Five leads enter a dusty, rain-exposed electronics box on a drone's seed feeder through one wide notch. The notch must be closed round them. Origin: on the plate that forms the box's floor; x along the notch, y away from the plate.
- Notch: in a 2 mm cover wall, x -19 to 53, from the plate up to y 21.
- Cover roof: its inside is 29.3 mm from the plate.
- Leads, all silicone-insulated and at y 16: six AWG20 wires at x 47; three AWG26 at x 31; two AWG26 at x 20; six AWG24 at x 3; three AWG20 at x -13.5.
- Plugs are fitted after the leads have passed through.
- The cover is lifted off for repairs, and the seal must then stay with the plate and the leads.
- 3,000 a year.

Wires of different bundle sizes need a seal that adapts, so this is a block of closed-cell EPDM foam, cut on a steel-rule die. One grommet for each lead would mean five bought parts and a cover that could not come off over the wires.

The block is 78 mm long and overlaps the notch by 3 mm at each end. It is 30 mm high in a 29.3 mm space, so the roof squeezes it by 0.7 mm and closes the joint along the top. The 5 mm thickness lets it stand on its edge while the leads are threaded. Glue along its lower edge keeps it on the plate when the cover comes off.

Each bundle has a round hole of its own: 4.5 mm for the main feed, 4 mm for the gear motor, 3 mm for the fan, 2 mm for sensor and vibrator. Separate holes leave foam between the leads, where one shared hole would leave gaps.

Each hole is narrower than its bundle, so that the foam grips the wires. AWG20 silicone wire is about 1.8 mm thick, so six wires make a bundle of 3 x 1.8 = 5.4 mm and three make one of 2.15 x 1.8 = 3.9 mm: in holes of 6 mm and 4 mm the main feed would be 0.6 mm loose and the fan's lead 0.1 mm, which would let dust and rain in. The vibrator's two AWG26 wires, about 1.3 mm thick, lie side by side and measure 3.14 x 1.3 + 2 x 1.3 = 6.7 mm round. A 2.5 mm hole is 7.9 mm round and would gape beside them; the 2 mm hole is 6.3 mm round and has to stretch.

The model, in build123d:

```python
"""Lead seal. Stands behind the cover's notch: x along the notch, y out from the plate, whose face (the brief's y 0) lies at y 3 here."""

import math
from build123d import *

GASKET_T = 2


def lean(height, draft):
    return abs(height) * math.tan(math.radians(draft))


SIDE_T = 3
BOARD_ROOF = 31
COMB_T, COMB_Z = 5, 19  # the foam that the leads pass; then each lead's place and hole, narrower than its bundle
COMB_HOLES = {"Spreader": (47, 4.5), "Seed sensor": (31, 2), "Vibrator": (20, 2), "Gear motor": (3, 4), "Fan": (-13.5, 3)}


def outline(corners, z=0, inset=0, plane=Plane.XY):
    """A sketch of an anticlockwise polygon with rounded corners, drawn in by inset."""
    arcs = []
    for k, corner in enumerate(corners):
        here = Vector(*corner[:2])
        come = (here - Vector(*corners[k - 1][:2])).normalized()
        go = (Vector(*corners[(k + 1) % len(corners)][:2]) - here).normalized()
        turn = math.atan2(come.cross(go).Z, come.dot(go))
        inward = Vector(-come.Y - go.Y, come.X + go.X).normalized()
        here += inward * inset / math.cos(turn / 2)
        r = max(corner[2] - math.copysign(1, turn) * inset, 0.4) if corner[2:] else 0
        reach = r * math.tan(abs(turn) / 2)
        arcs.append((here - come * reach, here + inward * math.copysign(r / math.cos(turn / 2) - r, turn), here + go * reach))
    with BuildSketch(plane.offset(z)) as sketch:
        with BuildLine():
            for k, arc in enumerate(arcs):
                if (arcs[k - 1][2] - arc[0]).length > 1e-6:
                    Line(arcs[k - 1][2], arc[0])
                if (arc[0] - arc[2]).length > 1e-6:
                    ThreePointArc(*arc)
        make_face()
    return sketch.sketch


def oblong(x0, x1, y0, y1, *radius):
    (x0, x1), (y0, y1) = sorted((x0, x1)), sorted((y0, y1))
    return [(x0, y0, *radius), (x1, y0, *radius), (x1, y1, *radius), (x0, y1, *radius)]


def prism(corners, z0, z1, draft=0, inset=0, mode=Mode.ADD, plane=Plane.XY):
    """An outline drawn from z0 to z1; with draft it narrows toward z1."""
    if draft:
        return loft([outline(corners, z0, inset, plane), outline(corners, z1, inset + lean(z1 - z0, draft), plane)], ruled=True, mode=mode)
    return extrude(outline(corners, z0, inset, plane), z1 - z0, dir=plane.z_dir, mode=mode)


def pegs(spots, z0, z1, d, draft=0, mode=Mode.ADD):
    """Round bosses, d across at z0; with draft they narrow toward z1."""
    ends = (d / 2, d / 2 - lean(z1 - z0, draft))[::1 if z1 > z0 else -1]
    with Locations(*[(x, y, (z0 + z1) / 2) for x, y in spots]):
        return Cone(*ends, abs(z1 - z0), mode=mode) if draft else Cylinder(d / 2, abs(z1 - z0), mode=mode)


def holes(spots, z0, z1, d, draft=0):
    return pegs(spots, z0, z1, d, draft, Mode.SUBTRACT)


with BuildPart() as seal:
    prism(oblong(-22, 56, SIDE_T, BOARD_ROOF + GASKET_T), 0, COMB_T)
    for x, d in COMB_HOLES.values():
        holes([(x, COMB_Z)], 0, COMB_T, d)

result = seal.part
```
